Two swinging blades hang from a bar that turns with a mower's engine at 2,250 rpm. The bar fits from below on a hub spigot 46 mm in diameter, against a shoulder of 56 mm, and is welded to the hub. At 270 mm on either side of the axis, a hardened bush enters from below with a pilot 15.9 mm in diameter and 7 mm long; its 24 mm shoulder bears on the underside, and an M10 nut clamps it from above, on a bolt that ends 21 mm above the underside. Each blade hangs on its bush below the bar and pulls outward with 6 kN, 7 mm below the underside. A fixed guard lies 27.5 mm above the underside. Stones and wet grass strike the bar. The need is 300 a year.

The blades' pull and the bar's own add up toward the hub: 6 kN + 1.3 kg × 0.14 m × (236 rad/s)² = 16 kN. The bar is therefore 90 mm wide at the hub and narrows to rounded ends 60 mm wide.

In 8 mm plate the section beside the 46.2 mm hub hole is 350 mm², so the pull alone puts 46 MPa on it. Beside a bush it is 352 mm² and the pull alone makes 17 MPa. But the blades pull 11 mm below the middle of the plate, and this bends it: 6 kN × 11 mm = 66 N m, on a section modulus of 44 mm × (8 mm)² / 6 = 469 mm³, adds 141 MPa at both places. The bar thus sees up to 187 MPa at the hub and 158 MPa at a bush. S355 yields at 355 MPa, so a little under half its strength is left for blows and for the weld at the hub.

The plate is 1 mm thicker than the pilot is long, so the nut clamps the bar and not the pilot's end. With the nut and the bolt's end on top, 6.5 mm remain below the guard at a standstill. At speed the bending lifts the bar's ends by up to 66 N m × (242 mm)² / (2 × 210 GPa × 3200 mm⁴) = 2.9 mm, which leaves 3.6 mm.

The outline is cut by laser. The bush seats are then drilled and reamed to 16 mm, because the pilots must share the pull over their whole length and a laser edge is too rough.

The model, in OpenSCAD:

```openscad
// Cutter bar.

$fn = 192;

BLADE_W = 60;
BLADE_PIVOT = 270;
PILOT_D = 16;
CUTTER_BAR_T = 8;
CUTTER_BAR_W = 90;
BLADE_SPIGOT_D = 46;

eps = 0.01;

module cutter_bar() {
    difference() {
        linear_extrude(CUTTER_BAR_T)
            hull() {
                circle(d = CUTTER_BAR_W);
                for (x = [-BLADE_PIVOT, BLADE_PIVOT])
                    translate([x, 0]) circle(d = BLADE_W);
            }
        translate([0, 0, -eps])
            cylinder(d = BLADE_SPIGOT_D + 0.2, h = CUTTER_BAR_T + 2 * eps);
        for (x = [-BLADE_PIVOT, BLADE_PIVOT])
            translate([x, 0, -eps])
                cylinder(d = PILOT_D, h = CUTTER_BAR_T + 2 * eps);
    }
}

cutter_bar();
```
